The on/off key of a bench-side machine lies under an unbroken printed film, so that spilled liquid cannot enter. This part passes the finger's push from the film to a small switch.

Datum: outer face of the panel, z = 0, outward positive, centred on the key.
1. Panel: 3 mm thick, with a 19 mm square hole, corner radius 1 mm.
2. Film: 0.3 mm, glued to the panel's face across the hole.
3. Switch: 3.5 mm round button, top at z = -5.0 when free, working at 2.6 N over 0.3 mm. Its height may be off by a few tenths, and it must never be held pressed.
4. Screw posts 6.2 mm across stand 17 mm left and right of centre, behind the panel.
5. The part goes in from behind and must not fall out through the hole before the film is on.
6. Finger force 2 to 5 N. 2,000 a year.

With only 0.3 mm of travel, the height stack decides this part. I let the key float between film and switch and do not seat it against the panel.

The body is 18.5 mm square in the 19 mm hole. Behind the panel a 22.5 mm flange keeps it from falling through. The flange stands 0.4 mm clear of the panel's rear face, so a switch that sits high lifts the key into the film instead of being held down. A short post reaches z = -5.0 and bears on the button.

The film is glued all round and cannot move at the edge of the hole. So the key's top is crowned: a 7 mm pad touches the film, and the rest falls away by 0.6 mm to let it bend.

It is moulded in ABS. The underside is hollowed to leave a roof of 1.2 mm, or 1.8 mm under the pad, which is near the 1.2 mm flange and limits sink marks. The post is 2.2 mm thick where it meets the roof, more than the roof itself, so a shallow sink can form in the middle of the pad. It does no harm there: the film hides it and still rests on the pad around it. The body has 1 degree of draft.

CAD program (FreeCAD, mm):

```python
"""Power key."""

import math

import FreeCAD as App
import Part
from FreeCAD import Vector

FASCIA_WALL = 3
KEY = 18.5
KEY_FLANGE = -4.6
KEY_BOARD_Z = -10
KEY_CROWN, KEY_PAD = 0.6, 7  # the unbroken film lies on the key's crown and bends over the rest
KEY_FLOAT = 0.4  # the flange stands clear of the fascia, so that a high switch is not held pressed


def rounded(w, h, r, z):
    """The outline of a rounded rectangle about the z axis, at height z."""
    x, y = w / 2 - r, h / 2 - r
    corners = [(x, y, 0), (-x, y, 90), (-x, -y, 180), (x, -y, 270)]
    arcs = [Part.makeCircle(r, Vector(cx, cy, z), Vector(0, 0, 1), a, a + 90) for cx, cy, a in corners]
    edges = []
    for arc, following in zip(arcs, arcs[1:] + arcs[:1]):
        edges += [arc, Part.makeLine(arc.Vertexes[-1].Point, following.Vertexes[0].Point)]
    return Part.Wire(edges)


def tapered(w, h, r, z, height, taper):
    """A rounded block that narrows upwards from z by the taper angle on each side."""
    inset = height * math.tan(math.radians(taper))
    top = rounded(w - 2 * inset, h - 2 * inset, r - inset, z + height)
    return Part.makeLoft([rounded(w, h, r, z), top], True, True)


flange = Part.Face(rounded(KEY + 4, KEY + 4, 2, KEY_FLANGE))
key = flange.extrude(Vector(0, 0, -FASCIA_WALL - KEY_FLOAT - KEY_FLANGE))
body = tapered(KEY, KEY, 1, -FASCIA_WALL - KEY_FLOAT, FASCIA_WALL + KEY_FLOAT - KEY_CROWN, 1)
crown = Part.makeCone(KEY / 2 - 1, KEY_PAD / 2, KEY_CROWN, Vector(0, 0, -KEY_CROWN))
key = key.fuse(body).fuse(crown)
key = key.cut(tapered(KEY - 3, KEY - 3, 1, KEY_FLANGE, 2.8, 1))
key = key.fuse(Part.makeCone(1, 1.1, 4, Vector(0, 0, KEY_BOARD_Z + 5)))  # bears on the switch

result = key.removeSplitter()
Part.show(result)
```
